- Last rigid link of a robot carp's tail, between a swinging aluminium fork and the tail fin.
- Datum: the centre of the fork's rear face, 30 mm wide; distances run aft.
- Fork: four M4 threads at ±9 mm sideways and ±19 mm in height, and two 3 mm dowels on the centreline at ±19 mm, standing out 5 mm.
- Outside: a rubber skin, 2.8 mm thick, ends here. Over the skin the body is 51 × 99 mm at the fork and 20 × 94 mm at 46 mm. An inner bead of the skin, 4 × 2 mm, lies at 5 mm and must hold.
- Tail fin: a steel blade 0.6 mm thick on the centre plane, with two M4 screws from the right at 31 mm, ±10 mm in height. A separate cheek on the right presses on it.
- Loads: 120 N upward at 5 mm; 4.9 N m sideways.
- Flooded; five a year.

Its outside is a free-form piece of fish, and five a year are needed, so I print it solid in ASA on its front face and seal it with epoxy paint.

A 10 mm flange meets the fork. The sideways 4.9 N m pull on two of the M4 screws with about 100 N each, which is small, but plastic creeps under steady preload. So the screw holes are 6.2 mm wide, for steel sleeves that carry the clamping. The heads lie in slots open to the flanks, where a key gets in.

Printed holes scatter. The upper dowel therefore locates in a 3.2 mm hole, and the lower one only sets the angle, in an upright slot of 3.2 × 4.5 mm.

From 20 mm on, the right half is cut away 0.3 mm left of centre. The blade lies on this step, and two 5 mm holes take threaded inserts. Outside, a groove holds the skin's bead and a shallow bed beside it takes adhesive.

CAD program (build123d, mm):

```python
"""Tail stock. Ends the tail skin; the tail blade lies on its step.

Drawn in the whole fish's frame: x runs aft, y to the right and z up. The centre of the fork's rear face lies at x = 614, y = 0, z = 10."""

import functools
import math
from bisect import bisect
from itertools import accumulate
from build123d import *

LENGTH = 800
BODY = [
    (7, 25, -60, -10, -35, 2.3, 2.3),
    (12, 32, -65, -1, -32, 2.4, 2.4),
    (20, 39, -68, 9, -29, 2.5, 2.4),
    (34, 48, -70, 25, -24, 2.6, 2.4),
    (60, 59, -75, 46, -18, 2.6, 2.4),
    (100, 70, -83, 68, -15, 2.4, 2.4),
    (160, 79, -92, 89, -14, 2.1, 2.4),
    (220, 82, -98, 103, -12, 2.0, 2.4),
    (278, 83, -100, 110, -7, 2.0, 2.4),
    (360, 77, -94, 108, 0, 2.1, 2.3),
    (440, 64, -78, 97, 6, 2.1, 2.3),
    (510, 49, -60, 82, 10, 2.2, 2.3),
    (570, 36, -48, 68, 10, 2.3, 2.3),
    (630, 21, -38, 58, 10, 2.3, 2.3),
    (660, 10, -37, 57, 10, 2.3, 2.3),
    (686, 3, -39, 59, 10, 2.3, 2.3),
]
SKIN, BOND = 2.8, 0.1  # silicone wall and its glue line
TAIL_SEAM_X = 660
BEAD_HIGH, BEAD_WIDE, BEAD_GRIP = 2, 4, 0.2  # inside the skins; each wall of its groove squeezes a bead by BEAD_GRIP
HEAD_BEAD_HIGH = 0.8  # no stroke pulls at the head's bead
HEAD_BEAD_X = 103
STOCK_BEAD_X = 619
BED_WIDE, BED_DEEP = 16, 0.5  # beds of silicone adhesive on primer, beside the beads on hull and stock; a full bend shears them with 0.03 MPa
TAIL_X = 570
SPINE_Z = 10
FORK_WEB_X = 34
FORK_WEB = 10
FORK_END = FORK_WEB_X + FORK_WEB
LINK_SCREWS = [(y, z) for y in (-9, 9) for z in (-19, 19)]  # one pattern at every face between links
LINK_PINS = [(0, -19), (0, 19)]
PIN_LONG = 10
PIN_SLOT_LONG = 4.5
PIN_PRINTED = 3.2
STOCK_X, STOCK_FLANGE, STOCK_SLOT, CHEEK_X = TAIL_X + FORK_END, 10, 9.6, 634
SLEEVE_D = 6
BLADE_THICK, BLADE_SCREW_X, BLADE_SCREW_Z = 0.6, 645, (-10, 10)  # 190 MPa at its root at the servo's rated torque, 470 at the peak
BLADE_INSERT_Y = -BLADE_THICK / 2
SIDES = (-1, 1)
DOWN = (Align.CENTER, Align.CENTER, Align.MAX)
AFT = (1, 0, 0)
RIGHT = (0, 1, 0)
STATIONS = [r[0] for r in BODY]
RATES = [[(v - u) / (b[0] - a[0]) for u, v in zip(a, b)] for a, b in zip(BODY, BODY[1:])]
SLOPES = [RATES[0], *([2 * p * q / (p + q) if p * q > 0 else 0 for p, q in zip(a, b)] for a, b in zip(RATES, RATES[1:])), RATES[-1]]


def row(x):
    """The body's sizes at x, on smooth curves through its rows."""
    k = min(max(bisect(STATIONS, x) - 1, 0), len(BODY) - 2)
    step = STATIONS[k + 1] - STATIONS[k]
    t = (x - STATIONS[k]) / step
    return [(1 + 2 * t) * (1 - t) ** 2 * a + t * (1 - t) ** 2 * step * p + t * t * (3 - 2 * t) * b + t * t * (t - 1) * step * q
            for a, b, p, q in zip(BODY[k], BODY[k + 1], SLOPES[k], SLOPES[k + 1])][1:]


@functools.cache
def flank(x, under=0):
    """Points (y, z) down the right flank at x, so far under the surface, and the length run up to each."""
    sizes = row(x)
    leans = [math.hypot(1, (b - a) / 4) for a, b in zip(row(x - 2), row(x + 2))]
    half, belly, back = (size - way * under * lean for size, lean, way in zip(sizes, leans, (1, -1, 1)))
    widest, above, below = sizes[3:]
    points = []
    for k in range(241):
        s, c = math.sin(k * math.pi / 240), math.cos(k * math.pi / 240)
        n, high = (above, back - widest) if c > 0 else (below, widest - belly)
        r = (abs(s) ** n + abs(c) ** n) ** (-1 / n)
        points.append((half * r * s, widest + high * r * c))
    return points, [0, *accumulate(map(math.dist, points, points[1:]))]


def spot(x, share, under=0):
    """The point on the right flank at x; share runs from 0 on the back to 1 on the belly."""
    points, run = flank(x, under)
    k = min(max(bisect(run, share * run[-1]) - 1, 0), len(run) - 2)
    t = (share * run[-1] - run[k]) / (run[k + 1] - run[k])
    return Vector(x, *(a + (b - a) * t for a, b in zip(points[k], points[k + 1])))


def section(x, under=0, half=False):
    step = flank(x, under)[1][-1] / 16
    side = Edge.make_spline([spot(x, k / 16, under) for k in range(17)], [Vector(0, step, 0), Vector(0, -step, 0)],
                            parameters=list(range(17)), scale=False)
    return Wire([side, Edge.make_line(side @ 1, side @ 0) if half else side.mirror(Plane.XZ)])


def trunk(x0, x1, under=0, half=False):
    """The body between x0 and x1, so far under the surface; half gives the right half."""
    a, b = math.sqrt(x0), math.sqrt(x1)
    count = max(4, round((b - a) / 0.45))
    return Solid.make_loft([section((a + (b - a) * k / count) ** 2, under, half) for k in range(count + 1)])


def girdle(x, wide, floor):
    """A ring round the body at x, whose inside lies at floor under the surface."""
    outer, inner = (Solid.make_loft([section(x + way * (wide / 2 + more), under) for way in SIDES], True) for under, more in ((1, 0), (floor, 1)))
    return outer - inner


def bead(x, groove=False):
    """The ring at x that a skin's bead takes out of its core, or the groove for it."""
    return girdle(x, BEAD_WIDE - 2 * BEAD_GRIP * groove, SKIN + (HEAD_BEAD_HIGH if x == HEAD_BEAD_X else BEAD_HIGH) + BOND * groove)


def glue_bed(x):
    return girdle(x, BED_WIDE, SKIN + BED_DEEP)


def facing(origin, way, across=None):
    """A place whose z points that way."""
    across = across or (RIGHT if abs(way[0]) > 0.9 else AFT)
    return Plane(origin, x_dir=across, z_dir=way).location


ACROSS = lambda x: Plane((x, 0, 0), x_dir=RIGHT, z_dir=AFT)


def bore(d, deep):
    Cylinder(d / 2, deep, align=DOWN, mode=Mode.SUBTRACT)


PIN_DEEP = PIN_LONG / 2 + 0.5
on_spine = lambda points: [(y, SPINE_Z + z) for y, z in points]


def printed_pin_holes(x):
    """The upper dowel's hole and the lower dowel's slot, in a printed link's face at x."""
    lower, upper = on_spine(LINK_PINS)
    with BuildSketch(ACROSS(x)) as pins:
        with Locations(upper):
            Circle(PIN_PRINTED / 2)
        with Locations(lower):
            SlotOverall(PIN_SLOT_LONG, PIN_PRINTED, rotation=90)
    return pins.sketch


def beside_blade(y):
    """All that lies aft of the cheek's step and to the right of y."""
    with BuildPart() as region:
        with Locations((CHEEK_X, y, SPINE_Z)):
            Box(LENGTH, LENGTH, LENGTH, align=(Align.MIN, Align.MIN, Align.CENTER))
    return region.part


with BuildPart() as stock:
    add(trunk(STOCK_X, TAIL_SEAM_X, SKIN + BOND))
    add(glue_bed(STOCK_BEAD_X), mode=Mode.SUBTRACT)
    add(bead(STOCK_BEAD_X, groove=True), mode=Mode.SUBTRACT)
    add(beside_blade(-BLADE_THICK / 2), mode=Mode.SUBTRACT)
    with Locations(*(facing((STOCK_X + STOCK_FLANGE, y, z), AFT) for y, z in on_spine(LINK_SCREWS))):
        bore(SLEEVE_D + 2 * BOND, STOCK_FLANGE)
    with BuildSketch(ACROSS(STOCK_X + STOCK_FLANGE)):  # the screws' heads lie in slots that are open to the flanks
        with Locations(*on_spine((y + math.copysign(8, y), z) for y, z in LINK_SCREWS)):
            SlotCenterToCenter(16, STOCK_SLOT)
    extrude(amount=TAIL_SEAM_X - STOCK_X, mode=Mode.SUBTRACT)
    extrude(printed_pin_holes(STOCK_X), PIN_DEEP, mode=Mode.SUBTRACT)
    with Locations(*(facing((BLADE_SCREW_X, BLADE_INSERT_Y, SPINE_Z + z), RIGHT) for z in BLADE_SCREW_Z)):
        bore(5, 20)

result = stock.part
```
